- Closes the bore behind a sealed-in gearmotor against dripping and washing water, and lets the motor's lead out. It must come off for service.
- Depths run in from the housing's face. The bore has a 23.5 mm mouth to 3.8, then a cone, and is 22.5 mm from 4.7 on. The mouth's edge is broken to 24.1 mm.
- An M2 set screw comes in from above, 2.4 deep.
- The motor's rear end stands 10.6 deep.
- The lead is 1.8 mm thick and leaves on the axis, through a rubber sleeve grommet for a 3.5 mm hole. Its sleeve is 3.8 mm across and 10 mm long; its head, 6 x 1 mm, stays outside.
- In front of the face 4.9 mm is free, up to the crawler's nose. For service the nose is taken off first, so a longer plug can be drawn too.
- No load but the set screw's. 8 a year.

Screws through a flange would need threads in the housing's face. A plug held by the one set screw needs only grooves, and all of them are turned in one chucking from 303 bar.

The spigot is 22.45 mm across and 9 mm long, which leaves 1.6 mm to the motor. A groove 20.1 mm across and 2 mm wide, centred 6.5 deep, holds a 20 x 1.5 O-ring. The gap there is (22.5 − 20.1) / 2 = 1.2 mm, so the ring is squeezed by 20%. It lies beyond the cone; on its way in, about 23.1 mm across, it passes the set screw's hole in the wide mouth without being cut.

A second groove, 21.3 mm across and 2.2 mm wide, takes the set screw's tip. A lip of 24.7 x 1.5 mm stops on the housing's face. The 3.5 mm hole on the axis is 10.5 mm long, enough for the grommet's whole sleeve, which it squeezes from 3.8 mm.

The model, in build123d:

```python
"""Track motor cap."""

from math import radians, sin, tan
from build123d import *

GROMMET_HOLE = 3.5
TRACK_MOTOR = dict(d=22, length=57, shaft=6, reach=12, pilot=12, screws=[(9, 90 + 120 * k) for k in range(3)])
MOTOR_ROOM, CAP_SCREW, CAP_GROOVE, CAP_RING, CAP_DEPTH, CAP_LIP = 0.5, 2.4, 0.6, 6.5, 9, 1.5


def outline(corners):
    """A face through corners (a, b), or (a, b, radius) where they are rounded."""
    ends, edges = [], []
    for before, corner, after in zip([corners[-1], *corners], corners, [*corners[1:], corners[0]]):
        here = Vector(corner[:2])
        back, on = (Vector(before[:2]) - here).normalized(), (Vector(after[:2]) - here).normalized()
        radius, half = corner[2] if len(corner) > 2 else 0, radians(back.get_angle(on)) / 2
        ends.append((here + back * (radius / tan(half)), here + on * (radius / tan(half))))
        if radius:
            edges.append(Edge.make_three_point_arc(ends[-1][0], here + (back + on).normalized() * (radius / sin(half) - radius), ends[-1][1]))
    edges += [Edge.make_line(a[1], b[0]) for a, b in zip(ends, [*ends[1:], ends[0]]) if (a[1] - b[0]).length > 1e-6]
    return Face(Wire(edges))


def chamfered(section):
    """(radius, z) points of a turned section, which is given as (diameter, z) or (diameter, z, chamfer)."""
    corners, points = [Vector(corner[0] / 2, corner[1]) for corner in section], []
    for before, here, after, corner in zip([corners[-1], *corners], corners, [*corners[1:], corners[0]], section):
        points += [here + (other - here).normalized() * corner[2] for other in (before, after)] if len(corner) > 2 else [here]
    return [(point.X, point.Y) for point in points]


def turned(section, mode=Mode.ADD):
    """Revolves a turned section about Z."""
    with BuildSketch(Plane.XZ) as half:
        add(outline(chamfered(section)))
    revolve(half.sketch, axis=Axis.Z, mode=mode)


def cap_grooves(motor):
    """(diameter, from, to) of the set screw's groove and of that for a 1.5 O-ring."""
    bore = motor["d"] + MOTOR_ROOM
    return (bore - 2 * CAP_GROOVE, CAP_SCREW - 1.1, CAP_SCREW + 1.1), (bore - 2.4, CAP_RING - 1, CAP_RING + 1)


def cap_section(motor):
    bore = motor["d"] + MOTOR_ROOM
    d = bore - 0.05
    grooves = [point for low, start, end in cap_grooves(motor) for point in ((d, start), (low, start), (low, end), (d, end))]
    return [(GROMMET_HOLE, -CAP_LIP, 0.3), (bore + 2.2, -CAP_LIP, 0.3), (bore + 2.2, 0), (d, 0), *grooves, (d, CAP_DEPTH, 0.5), (GROMMET_HOLE, CAP_DEPTH)]


with BuildPart() as cap:
    turned(cap_section(TRACK_MOTOR))

result = cap.part
```
